At each hip of a pair of walking legs, a bearing cup hangs under the pelvis on a short post. This post also holds the lever that a servo's push rod works against. Heights are measured up from the cup's axis; x runs along that axis from the post's centre line, toward the cup's closed end.

- Below: a saddle with its shoulder at 14 mm and a 22.7 mm square spigot that enters the post.
- Above: the flat pelvis underside, at 39 mm.
- A steel clamp band, 12.7 x 0.5 mm, centred at x = -3 mm, passes across under the pelvis at 36.5 mm.
- Two M3 screws run up through the post at x = 8.8 mm, 6.5 mm to each side.
- The lever lies on the face at x = 12.7 mm, held by M3 screws at 22 and 31 mm.
- Rod force along the post, 11 mm off that face: 190 N in a step, up to 600 N with the servo stalled at the end of travel.
- Two a year, for indoor use.

The post must be hollow for its screws and the saddle's spigot, and flat on the lever's side. Square 6063 tube, 25.4 mm with a 1.2 mm wall, gives both without milling from solid. Its 23 mm bore takes the spigot with 0.15 mm to each side.

It is sawn and faced to 25 mm, so that it fills the space between saddle and pelvis and bears squarely on both. A notch 15.5 mm wide and 2.5 mm high, cut through two opposite walls at the top, lets the band pass. The other two walls still reach the pelvis over their full width.

The wall is too thin to tap for M3. The lever's screws therefore pass through two 3.4 mm holes into a tapped aluminium block inside the post. At the worst stall each hole takes 300 N along the wall: 300 / (3 × 1.2) = 83 MPa. The holes sit on the centre line, between the two long screws.

The rod also prises the lever off the face, with 600 × 11 = 6600 N mm. When it pushes up, the lever turns about its top edge, at 36 mm, and the lower screw pulls with 6600 × 14 / (14² + 5²) = 418 N, the upper with 149 N. Rivet nuts would hang this pull on the wall alone. Even if the wall were held fast at both sides and shared the load over its whole height, it would bend at 567 × 23 / 8 / (25 × 1.2² / 6) = 272 MPa. 6063-T6 may yield at 170 MPa. With rivet nuts the wall would therefore bulge at the worst stall. Nor would it be sure to stand a step. There the lower nut would pull with 132 N, mostly on its own half of the wall, and the side walls are just as thin and give way: if they don't hold at all, the wall would bend at 132 × 23 / 4 / (12.5 × 1.2² / 6) = 253 MPa.

The block is a piece of its own, to be made with each post. It is 22.7 mm wide and 10 mm thick, and lies against this wall from 18.5 to 35.5 mm, between spigot and band. It is tapped M3 for the lever's screws and drilled 3.4 mm for the two long ones. It passes the pull to the side walls, and itself bends at only 567 × 23 / 4 / (11 × 10² / 6) = 18 MPa, with the tapped holes taken off its height. It goes in before the saddle, and the lever's screws hold it. The model below is the post alone, without the block.

The part in CadQuery (millimetres):

```python
"""Anchor post."""

import cadquery as cq

TUBE = 25.4
HALF = TUBE / 2
WALL = 1.2
CLEAR_M3 = 3.4
POST_ROOT = 39  # from the centre of a hip or ankle to the pelvis or foot
BAND_SLOT_X, BAND_SLOT_W, BAND_SLOT_H = -2.5, 15.5, 2
FORK_END = 14
FORK_SLOT = 36.5
LEVER_SCREWS_Z = (22, 31)

# The lever's screws pass through these into a tapped block inside the post
lever_holes = (
    cq.Workplane("YZ", origin=(HALF, 0, 0))
    .pushPoints([(0, z) for z in LEVER_SCREWS_Z])
    .circle(CLEAR_M3 / 2)
    .extrude(-(WALL + 2))
)

band_slot = (
    cq.Workplane("XY", origin=(BAND_SLOT_X, 0, POST_ROOT))
    .box(BAND_SLOT_W, TUBE, 2 * (POST_ROOT - FORK_SLOT))
    .edges("|Y")
    .fillet(BAND_SLOT_H / 2)
)

piece = (
    cq.Workplane("XY", origin=(0, 0, FORK_END))
    .rect(TUBE, TUBE)
    .rect(TUBE - 2 * WALL, TUBE - 2 * WALL)
    .extrude(POST_ROOT - FORK_END)
    .cut(band_slot)
    .cut(lever_holes)
)

result = piece
```
